- Job: the top plate of a toy racing car's body. It closes the box, shows the cockpit opening and carries the engine cover and mirrors.
- Datum: x from the centreline, y rearward from 0.25 mm behind the nose's raised top, which is 18 mm wide and as high as this part's upper face.
- From below, all at once: wall tabs 6.06 mm wide at x ±7.5 (y 42, 77) and x ±21 (y 58, 93); four nose tabs side by side about x 0, 5.06 mm wide, at y 12.5.
- From above: cover tabs 5.06 mm wide at x 0 (y 82, 108) and x ±3 (y 90, 116), on three touching plates; mirror pegs 3.1 mm wide across the car at x ±10.5, y 49.5; a hoop's foot, 4.5 mm wide, at y 68.5 to 71.5.
- Mating plates are 3 ± 0.1 mm thick; tabs are 3 mm long.
- Rear wheels begin at x ±35; wing supports at y 122.25.
- A child presses it on by hand. Yearly need: 5,000.

Twelve tabs enter from below in one push, so their slots are only 0.06 mm shorter than the tabs are wide. The plate is 3 mm poplar plywood, which brings the tab ends flush. It is laser cut, slots before outline, with the face grain lengthwise.

A tongue 18 mm wide continues the nose. One opening of 12.4 x 5 mm takes all four nose tabs, at 3.1 mm a plate, and leaves 2.8 mm of rim on each side. Behind it the plate widens to 66 mm, then draws in again toward the tail, with rounded transitions.

The cover's tabs sit at different y positions, so each gets a closed slot with wood around it. The outer slots are 3.2 mm wide, since those plates shift with the thickness of the middle one.

The cockpit is 14 x 20 mm with a round front. A 5 x 3 mm notch in its rear edge guides the hoop's foot with 0.25 mm of play on each side.

The model, in CadQuery:

```python
"""Deck."""

import cadquery as cq

T = 3  # every slot and stack follows this: set it to the measured batch of sheet
SPREAD = 0.1  # the sheets of a batch are sorted to T within this
SLOT = T + SPREAD  # the room for one plate; a stack has it for each of its plates
TAB, WALL_TAB, PEG = 5, 6, 3
TAIL, BODY_HALF = 122, 33
DECK_SHOULDER, DECK_CORNER, DECK_TAIL_HALF = 21.5, 51, 20
HIP, WAIST, WAIST_R = (BODY_HALF, 97), (21.5, 107), 15
COCKPIT_W, COCKPIT_L = 14, 20
WALL_PITCH = 35
POD_X = 21
POD_TAB_Y = 58
CHASSIS_X = 7.5
CHASSIS_TAB_Y = 42
NOSE_PLATES = 6
NOSE_W = NOSE_PLATES * T
NOSE_END = 24
NOSE_TAB_Y = 12.5
NOSE_ROOM = NOSE_PLATES * SLOT
COVER_Y = 71.5
FIN_TABS, CHEEK_TABS = (10.5, 36.5), (18.5, 44.5)  # staggered, so that each has a closed slot
MIRROR_X, MIRROR_Y = 10.5, 49.5


def both_sides(*points):
    return [(side * x, y) for x, y in points for side in (1, -1)]


def slots(width, height, *centres):
    return cq.Workplane("XY").pushPoints(centres).rect(width, height).extrude(T)


def wall_slots():
    """Four on each side, for the wall tabs."""
    centres = [
        (x, y + step)
        for x, y in ((CHASSIS_X, CHASSIS_TAB_Y), (POD_X, POD_TAB_Y))
        for step in (0, WALL_PITCH)
    ]
    return slots(SLOT, WALL_TAB, *both_sides(*centres))


half = [(NOSE_W / 2, 0), (NOSE_W / 2, NOSE_END), (DECK_SHOULDER, NOSE_END),
        (BODY_HALF, DECK_CORNER), HIP, WAIST, (DECK_TAIL_HALF, TAIL)]
hips_and_waist = cq.selectors.BoxSelector(
    (-BODY_HALF - 1, HIP[1] - 1, -1), (BODY_HALF + 1, WAIST[1] + 1, T + 1)
)

deck = (
    cq.Workplane("XY")
    .polyline(half + [(-x, y) for x, y in reversed(half)])
    .close()
    .extrude(T)
    .edges("|Z")
    .edges(hips_and_waist)
    .fillet(WAIST_R)
    .cut(wall_slots())
    .cut(slots(PEG, SLOT, *both_sides((MIRROR_X, MIRROR_Y))))
    .cut(slots(SLOT + SPREAD, TAB, *both_sides(*[(T + SPREAD / 2, COVER_Y + y) for y in CHEEK_TABS])))
    .cut(slots(NOSE_ROOM - 2 * SLOT, TAB, (0, NOSE_TAB_Y)))
    .cut(slots(SLOT, TAB, *[(0, COVER_Y + y) for y in FIN_TABS]))
)

# Cockpit, with a notch behind it for the roll hoop's foot
straight = COCKPIT_L - COCKPIT_W / 2
cockpit_back = COVER_Y - T
cockpit = (
    cq.Workplane("XY")
    .moveTo(-COCKPIT_W / 2, cockpit_back)
    .lineTo(-COCKPIT_W / 2, cockpit_back - straight)
    .threePointArc((0, cockpit_back - COCKPIT_L), (COCKPIT_W / 2, cockpit_back - straight))
    .lineTo(COCKPIT_W / 2, cockpit_back)
    .close()
    .extrude(T)
    .union(slots(TAB, T, (0, COVER_Y - T / 2)))
)

result = deck.cut(cockpit)
```
